Four foot pedals for a musician stand side by side on one floor board, and this is its bottom. Measured from its centre, with y away from the player:

- The deck above is 300 × 104 mm with 4 mm corners; the base should match it.
- Pedal housings stand at x ±43 and ±129. Each is held by 2.9 × 9.5 tapping screws from below, at (−15.5, −20) and (15.5, 14) from its own centre line, which need 6 mm of bite.
- An electronics tray takes M3 screws at (0, −8) and (0, 46).
- Two small holders, for a socket and a button, take tapping screws at x ±74.5 and ±97.5, y 45.
- Stamps of 500 N come down at y 20 and y −40 in each pedal. Rubber feet, 20 mm across and 8 mm high, are stuck beneath those places or about 10 mm beside them.
- Stage floors are damp and dirty.
- 50 a year.

With a foot beneath or beside each loaded place, a stamp mostly squeezes the base and hardly bends it. So a thin flat sheet will do, where a board on four corner feet would have to be a beam.

I take 3 mm acrylic. It laser cuts to a clean edge, needs no varnish against damp and wipes clean. It is brittle, and would be the wrong choice if the feet stood elsewhere. The thickness also suits the screws: 9.5 − 3 leaves 6.5 mm in the plastic above.

The outline follows the deck. All fourteen holes are 3.4 mm, for the tapping screws and the M3 screws alike, so one cut finishes the part. Screw heads stay on the surface, well inside the 8 mm under the board.

The model, in CadQuery:

```python
"""Pedal base."""

import cadquery as cq

M3_CLEAR = 3.4
DECK_L = 300
DECK_W = 104
DECK_R = 4
PEDAL_BASE_T = 3
PEDAL_XS = [86 * (i - 1.5) for i in range(4)]
HOUSING_SCREWS = [(-15.5, -20), (15.5, 14)]
BACK_X = 86
BACK_Y = 50
BACK_W = 30
BACK_D = 10
BACK_POST = 7
BACK_SCREWS = [(side * (BACK_W - BACK_POST) / 2, -BACK_D / 2) for side in (-1, 1)]
CENTRE_HOLES = [(0, -8), (0, 46)]


def both(v):
    return -v, v


base = (
    cq.Workplane("XY")
    .box(DECK_L, DECK_W, PEDAL_BASE_T, centered=(True, True, False))
    .edges("|Z")
    .fillet(DECK_R)
    .faces(">Z")
    .workplane(origin=(0, 0, 0))
    .pushPoints(
        [(px + x, y) for px in PEDAL_XS for x, y in HOUSING_SCREWS]
        + CENTRE_HOLES
        + [(bx + x, BACK_Y + y) for bx in both(BACK_X) for x, y in BACK_SCREWS]
    )
    .hole(M3_CLEAR)
)

result = base
```
